A face gear passes the drive for a robot's tool flange from a motor-driven pinion to a short cross shaft. Heights are in mm from the pinion's axis, along the gear's axis; plus is away from the shaft's bearing.
- Pinion: 10 teeth, module 1.5, tip diameter 19.2, passing 19 to one side of the gear's axis. Its teeth span 33 to 42.5 from that axis, measured along the pinion. Ratio 4.5 to 1.
- Cross shaft: 22.02 stub with a 6 mm key, ending at +2. The gear stands on a 32 mm shim at −13.5 and is held by a 34 mm end washer.
- Room: it turns inside another gear's ring, 97 across, over a face at −13.7. That ring's own pinion, also 19.2 across, lies parallel to the first with its axis at −3, 19 to the other side of the gear's axis, and ends 44.5 from it.
- Peak torque 51 N m, in an oil bath.
- It must be removable without damage to the shaft.
- 1,500 a year.

The ratio sets 45 teeth. They lie between radii 39 and 45 mm, so the rim clears the surrounding gear by 3.5 mm, but the end of that gear's pinion by only 0.7 mm. The foot stands on the shim, and the back face lies 0.5 mm higher, which leaves 0.7 mm over the face below.

Under the tooth roots there is only about 3 mm of steel, so a plain disc would bend away from the pinion. A solid boss, 68 mm across, backs the teeth as far out as the pinion's end allows, with a narrow relief groove between them for the cutter.

The blank is turned from 16MnCr5. The teeth are milled and the keyway broached; then the gear is carburised and quenched in a press to keep it flat. The 22.00 mm bore is ground afterwards, which gives 0.02 mm of interference on the stub. Last, the teeth are lapped with their pinion, as the model leaves only 0.02 mm of play at the tightest tooth. The gear's hub ends 0.5 mm beyond the stub, so the washer clamps it. Two M5 threads take a puller.

The model, in CadQuery:

```python
"""J6 ring gear."""

import math
import cadquery as cq

LEAD = 0.5
BACKLASH, LAPPED_PLAY, ROOT_R = 0.05, 0.02, 0.77  # of a spur pair, in modules; of a lapped and shimmed output pair at its tightest tooth, in mm, and its round root
SHIM = 0.5  # behind each ring and bevel gear; picked from 0.4 to 0.7 to set the backlash
PRESSURE_ANGLE = math.radians(20)
KEY_WIDTH, KEY_HEIGHT = 6, 2.5  # DIN 6885 key on a shaft: width, height above the shaft
MODULE, PINION_COUNT, PINION_SHIFT = 1.5, 10, 0.4
CROWN_COUNT, CROWN_OFFSET, CROWN_INNER, CROWN_OUTER = 45, 19, 39, 45
J6_SHAFT_AT = (-105, -CROWN_OFFSET)
HUB_END = 91
J6_BACK = 92
J6_BOSS = 104
J6_HUB = 107.5
IDLER_STUB_D = 22

TIP_RADIUS = MODULE * (PINION_COUNT / 2 + 1 + PINION_SHIFT)
CROWN_TOP = -(TIP_RADIUS - 1.9 * MODULE)


def half_tooth(r):
    """Half the angle that an involute tooth spans at radius r."""
    pitch = MODULE * PINION_COUNT / 2
    slope = math.acos(min(pitch * math.cos(PRESSURE_ANGLE) / r, 1))
    thickness = MODULE * (math.pi / 2 + 2 * PINION_SHIFT * math.tan(PRESSURE_ANGLE)) - MODULE * BACKLASH / 2
    return thickness / 2 / pitch + math.tan(PRESSURE_ANGLE) - PRESSURE_ANGLE - math.tan(slope) + slope


def crown_flank(x, depth, way):
    """How far to one side the rolling pinion clears a face gear, at x along the pinion and that depth under its axis."""
    y = CROWN_OFFSET
    span = math.sqrt(TIP_RADIUS ** 2 - depth ** 2)
    for _ in range(6):
        angles = [math.asin((CROWN_OFFSET + s) / math.hypot(x, y))
                  - (math.atan2(s, depth) - way * half_tooth(math.hypot(s, depth))) * PINION_COUNT / CROWN_COUNT
                  for s in (span * k / 40 for k in range(-40, 41))]
        y = x * math.tan(way * max(way * a for a in angles))
    return y + way * LAPPED_PLAY / 2


def crown_gap():
    """Five sections of one gap of a face gear, each down one flank, through the round root and up the other. The root is widened for the cutter"""
    top, floor, sections = -CROWN_TOP - 0.05, TIP_RADIUS + 0.3, []
    near = math.sqrt(CROWN_INNER ** 2 - (CROWN_OFFSET + 3) ** 2)
    far = math.sqrt(CROWN_OUTER ** 2 - (CROWN_OFFSET - 3.5) ** 2)
    for x in (near + (far - near) * k / 4 for k in range(5)):
        depths = [floor - ROOT_R + (top - floor + ROOT_R) * k / 4 for k in range(5)]
        flanks = [(crown_flank(x, d, -1), crown_flank(x, d, 1)) for d in depths]
        middle = sum(flanks[0]) / 2
        low, high = middle - ROOT_R, middle + ROOT_R
        down, up = [], []
        for d, (a, b) in zip(depths, flanks):
            low, high = min(low, a), max(high, b)
            down = [cq.Vector(x, low, -d), *down]
            up = [*up, cq.Vector(x, high, -d)]
        sections.append([*down, cq.Vector(x, middle, -floor), *up])
    return sections


def gap_wire(section):
    """Flank, root and flank of a tooth gap, closed across the top."""
    root = len(section) // 2
    return cq.Wire.assembleEdges([
        cq.Edge.makeSpline(section[:root]),
        cq.Edge.makeThreePointArc(*section[root - 1:root + 2]),
        cq.Edge.makeSpline(section[root + 1:]),
        cq.Edge.makeLine(section[-1], section[0]),
    ])


J6_GEAR_FOOT, J6_GEAR_BACK, J6_GEAR_BOSS, J6_GEAR_HUB = (z + J6_SHAFT_AT[0] for z in (HUB_END + SHIM, J6_BACK, J6_BOSS, J6_HUB))
J6_BOSS_D, J6_HUB_D, IDLER_COLLAR = 68, 34, 32  # a solid boss backs the teeth, out to the pinion's end

gear = (
    cq.Workplane("XZ")
    .polyline([
        (IDLER_COLLAR / 2, J6_GEAR_FOOT),
        (J6_HUB_D / 2, J6_GEAR_BACK),
        (CROWN_OUTER, J6_GEAR_BACK),
        (CROWN_OUTER, CROWN_TOP),
        (J6_BOSS_D / 2, CROWN_TOP),
        (J6_BOSS_D / 2 - 4, J6_GEAR_BOSS),
        (J6_HUB_D / 2, J6_GEAR_BOSS),
        (J6_HUB_D / 2, J6_GEAR_HUB - LEAD),
        (J6_HUB_D / 2 - LEAD, J6_GEAR_HUB),
        (IDLER_STUB_D / 2 + LEAD, J6_GEAR_HUB),
        (IDLER_STUB_D / 2, J6_GEAR_HUB - LEAD),
        (IDLER_STUB_D / 2, J6_GEAR_FOOT + LEAD),
        (IDLER_STUB_D / 2 + LEAD, J6_GEAR_FOOT),
    ])
    .close()
    .revolve(360, (0, 0, 0), (0, 1, 0))
)

# Relief inside the teeth
relief = (
    cq.Workplane("XY", origin=(0, 0, J6_GEAR_BACK + 3))
    .circle(CROWN_INNER)
    .circle(J6_BOSS_D / 2)
    .extrude(CROWN_TOP - J6_GEAR_BACK - 3)
)
gear = gear.cut(relief)

# Puller threads
gear = (
    gear.copyWorkplane(cq.Workplane("XY", origin=(0, 0, J6_GEAR_BOSS)))
    .pushPoints([(0, 24), (0, -24)])
    .hole(5)
)

keyway = cq.Workplane("XY", origin=(0, 0, J6_GEAR_FOOT)).box(
    IDLER_STUB_D / 2 + KEY_HEIGHT + 0.3, KEY_WIDTH, J6_GEAR_HUB - J6_GEAR_FOOT, centered=(False, True, False)
)
gear = gear.cut(keyway)

gap = cq.Solid.makeLoft([gap_wire(s) for s in crown_gap()])
gaps = cq.Workplane("XY").polarArray(0, 0, 360, CROWN_COUNT).eachpoint(lambda loc: gap.moved(loc))

result = gear.cut(gaps)
```
